Design a pad for the forearm's end stops on a palletizing robot. One pad serves each end of travel, so 600 a year.

Each sits on the flat flank of a cast lug, at least 32 mm wide over its rounded edges and 41 mm high. At first contact the opposing flat face is 18 mm from the lug. It overlaps only the outer part of the pad: 20 mm of height at one stop, 24 mm at the other. The drive can press with 8 kN at the first and 6 kN at the second, and the pad must hold that. Hits come at setting speed only. Grease, hose water and 0 to 45 °C are normal. The pad must come off from the front, with the arm in place.

The pad fills the 18 mm gap and is 28 x 36 mm in plan, inside the lug's face. Pressure is worst where 20 mm overlaps: 8,000 / (28 x 20) = 14 MPa. Polyurethane of 95 Shore A carries this and still gives enough to soften a slow hit.

The overlap leaves the root end of the pad unstruck, so both screws sit there, 11 mm below the middle and 14 mm apart. They are M4 shoulder screws with a 6 mm shoulder. Counterbores 12 mm deep leave 6 mm of pad under the heads, so the screws tighten metal on metal and do not creep loose. The 4 mm heads end 8 mm below the face.

The pad is milled from plate, because 600 simple blocks a year do not call for a mould.

The model, in build123d:

```python
"""J3 stop pad."""

import math
from typing import NamedTuple
from build123d import *

class Holes(NamedTuple):
    """Like holes in a face whose z points out of the metal."""
    name: str
    face: Plane
    points: list
    d: float
    depth: float
    kind: str = "drill"  # or "tap", "ream"
    through: bool = True
    sink: float = 0  # diameter of a 90 degree countersink
    fine: float = 0  # pitch, where it isn't the coarse one

    @property
    def pitch(self):
        return self.fine or {3: 0.5, 4: 0.7, 5: 0.8, 6: 1, 8: 1.25, 10: 1.5, 12: 1.75}[self.d]

    def places(self, lift=0):
        return [self.face.location * Pos(x, y, lift) for x, y in self.points]


class Bore(NamedTuple):
    """A machined round seat in a face whose z points out of the metal."""
    name: str
    face: Plane
    d: float
    depth: float
    lead: float = 0  # chamfer at the mouth
    points: list = [(0, 0)]
    start: float = 0  # depth at which it begins, under a wider seat
    slope: float = 45  # of the chamfer, from the axis


class Pad(NamedTuple):
    """A stop's polyurethane buffer."""
    length: float
    width: float
    thickness: float
    screws: list

    def taps(self, place):
        return Holes("pad screws", Plane(place), self.screws, 4, 9.5, "tap", False)


def corners(length, width, about=(0, 0)):
    return [(about[0] + i * length / 2, about[1] + j * width / 2) for i, j in ((-1, -1), (1, -1), (1, 1), (-1, 1))]


def up(z, x=0, y=0):
    return Plane((x, y, z), (1, 0, 0), (0, 0, 1))


ROOT_SCREWS = [(-7, -11), (7, -11)]  # below the part that is struck
J3_PAD = Pad(28, 36, 18, ROOT_SCREWS)
SCREW_SHOULDER = 6  # length of the screws' shoulders, which are tightened metal on metal against the lug


def outline(points):
    """A face through corners (x, y) or (x, y, radius)."""
    flat = [p[:2] for p in points]
    if sum(a[0] * b[1] - b[0] * a[1] for a, b in zip(flat, flat[1:] + flat[:1])) < 0:
        flat.reverse()
    with BuildSketch(mode=Mode.PRIVATE) as sketch:
        Polygon(*flat, align=None)
        for x, y, r in (p for p in points if len(p) > 2):
            fillet(sketch.vertices().sort_by_distance((x, y, 0))[0], r)
    return sketch.sketch


def rectangle(length, width, r, about=(0, 0)):
    return outline([(*p, r) for p in corners(length, width, about)])


def broken(profile):
    """The corners of a profile; a third number is a chamfer."""
    points = []
    for before, p, after in zip(profile[-1:] + profile, profile, profile[1:] + profile[:1]):
        points += [tuple(p[i] + (q[i] - p[i]) * p[2] / math.dist(p[:2], q[:2]) for i in (0, 1)) for q in (before, after)] if len(p) > 2 else [p]
    return points


def half_section(profile):
    """The sketch to revolve about z, from corners (radius, z)."""
    with BuildSketch(Plane.XZ, mode=Mode.PRIVATE) as sketch:
        Polygon(*broken(profile), align=None)
    return sketch.sketch


def turned(profile):
    with BuildPart(mode=Mode.PRIVATE) as body:
        revolve(half_section(profile), Axis.Z)
    return body.part


def drill(*patterns):
    """Cuts holes in the part being built. Threads are plain, at their major diameter."""
    for h in patterns:
        r = h.d / 2
        wall = [(h.sink / 2, 0), (r, r - h.sink / 2)] if h.sink else [(r, 0)]
        wall.append((r, -h.depth))
        if h.kind == "tap" and not h.through:
            wall += [(r - h.pitch / 2, -h.depth), (r - h.pitch / 2, -h.depth - 2 * h.pitch)]
        tip = wall[-1][1] - (0 if h.through else 0.6 * wall[-1][0])
        tool = turned([(0, 0), *wall, (0, tip)])
        add([place * tool for place in h.places()], mode=Mode.SUBTRACT)


def bore(*seats):
    for b in seats:
        r = b.d / 2
        mouth = [(r + b.lead, 0), (r, -b.lead / math.tan(math.radians(b.slope)))] if b.lead else [(r, 0)]
        tool = turned([(0, 0), *mouth, (r, -b.depth), (0, -b.depth)])
        add([b.face.location * Pos(*p) * tool for p in b.points], mode=Mode.SUBTRACT)


def pad_holes(pad):
    top = up(pad.thickness)
    return Bore("counterbores", top, 9.5, pad.thickness - SCREW_SHOULDER, points=pad.screws), Holes("screws", top, pad.screws, 5.2, pad.thickness)


pad = J3_PAD

sinks, holes = pad_holes(pad)
with BuildPart() as buffer:
    extrude(rectangle(pad.length, pad.width, 2), pad.thickness)
    bore(sinks)
    drill(holes)

result = buffer.part
```
